- Closes the front, top and bottom of a fanless industrial computer that hangs upright in a control cabinet. It must come off for service.
- Datum: the middle of the computer's back; x right, y up, z out.
- Computer case: back and two side walls, outer faces at x ±100. The side walls turn inward at the front in 16 mm flanges, with their faces at z 68.5 and their ends at y ±148.
- M3 threads in the flanges: x −90 at y 109, −8 and −125; x 90 at y 124, 1 and −122.
- The case stands on a larger flat base at z 0.
- Heat: 27 W, by natural draught. Two upright memory cards stand at x −55 to −41, up to z 48.5.
- Openings must keep fingers out (under 12.5 mm). Air up to 40 °C, indoors.
- 150 a year.

With no fan, 27 W has to leave through the cover, so much of its face is perforated. It is a U of 1.5 mm steel, laser cut and folded: a 200 × 302 mm face and two end walls that reach over the open ends of the case. They stop 0.5 mm above the base, so the face sits down on the flanges.

- **Vents:** 5.5 mm squares at 8 mm pitch, too small for a finger. The face has 404 of them, 122 cm² in all. A field above its middle is left blank.
- **End walls:** 42 vents each, at the left, in line with the memory cards, so air rises past them.
- **Screws:** six M3 countersunk with small 5 mm heads. Their 5.1 mm countersinks are 0.85 mm deep and leave 0.65 mm of sheet under the cone.
- **Finish:** nickel plating after cutting protects the edges of the vents.
- There is also one 3 mm hole in the upper wall.

The part in FreeCAD (millimetres):

```python
"""Computer cover."""

import FreeCAD as App
import Part
from FreeCAD import Vector

CASE_SHEET = 1.5
COMPUTER_SIZE = (200, 302, 70)
COVER_SCREWS = [(-90, 109), (-90, -8), (-90, -125), (90, 124), (90, 1), (90, -122)]
COUNTERSINK = 5.1
VENT, VENT_PITCH, VENT_GRID, VENT_BLANK = 5.5, 8, (19, 32), (68, 12, 112)
CLEAR = {3: 3.4, 4: 4.5, 5: 5.5, 6: 6.6, 8: 9, 10: 11}  # ISO 273


def grid(nx, dx, ny=1, dy=0, at=(0, 0)):
    return [(at[0] + (i - (nx - 1) / 2) * dx, at[1] + (j - (ny - 1) / 2) * dy) for i in range(nx) for j in range(ny)]


def rounded_block(length, w, low, high, r):
    """A block centred in x and y, with its two upper edges along x rounded."""
    block = Part.makeBox(length, w, high - low, Vector(-length / 2, -w / 2, low))
    edges = [e for e in block.Edges if e.CenterOfMass.z > high - 0.01 and abs(e.CenterOfMass.y) > w / 4]
    return block.makeFillet(r, edges)


def channel(w, back, tips, t, length):
    """A U of sheet, w wide outside, with the outside of its back and its tips at the given heights."""
    outside = rounded_block(length, w, tips, back, 2 * t)
    inside = rounded_block(length + 2, w - 2 * t, tips - 1, back - t, t)
    return outside.cut(inside)


sunk = True

w, h, d = COMPUTER_SIZE
half, low, high = VENT_BLANK
vents = [(x, y) for x, y in grid(VENT_GRID[0], VENT_PITCH, VENT_GRID[1], VENT_PITCH) if abs(x) > half or not low < y < high]

cover = channel(h, d, 0.5, CASE_SHEET, w)
cover = cover.cut([Part.makeCylinder(CLEAR[3] / 2, CASE_SHEET + 2, Vector(x, y, d - CASE_SHEET - 1)) for x, y in COVER_SCREWS])
if sunk:
    # 90 degree cones, from their tips to 1 mm above the cover
    r = COUNTERSINK / 2
    cover = cover.cut([Part.makeCone(0, r + 1, r + 1, Vector(x, y, d - r)) for x, y in COVER_SCREWS])
cover = cover.cut(Part.makeCylinder(3 / 2, h, Vector(0, 0, d / 2 + 4), Vector(0, 1, 0)))

# Each side vent goes through both walls
side_vents = [
    Part.makeBox(VENT, h + 2, VENT, Vector(x - VENT / 2, -h / 2 - 1, z - VENT / 2))
    for x, z in grid(7, VENT_PITCH, 6, VENT_PITCH, (-55, d / 2 - 2))
]
top_vents = [
    Part.makeBox(VENT, VENT, CASE_SHEET + 2, Vector(x - VENT / 2, y - VENT / 2, d - CASE_SHEET - 1))
    for x, y in vents
]
cover = cover.cut(Part.makeCompound(side_vents))
cover = cover.cut(Part.makeCompound(top_vents))

result = cover
Part.show(result)
```
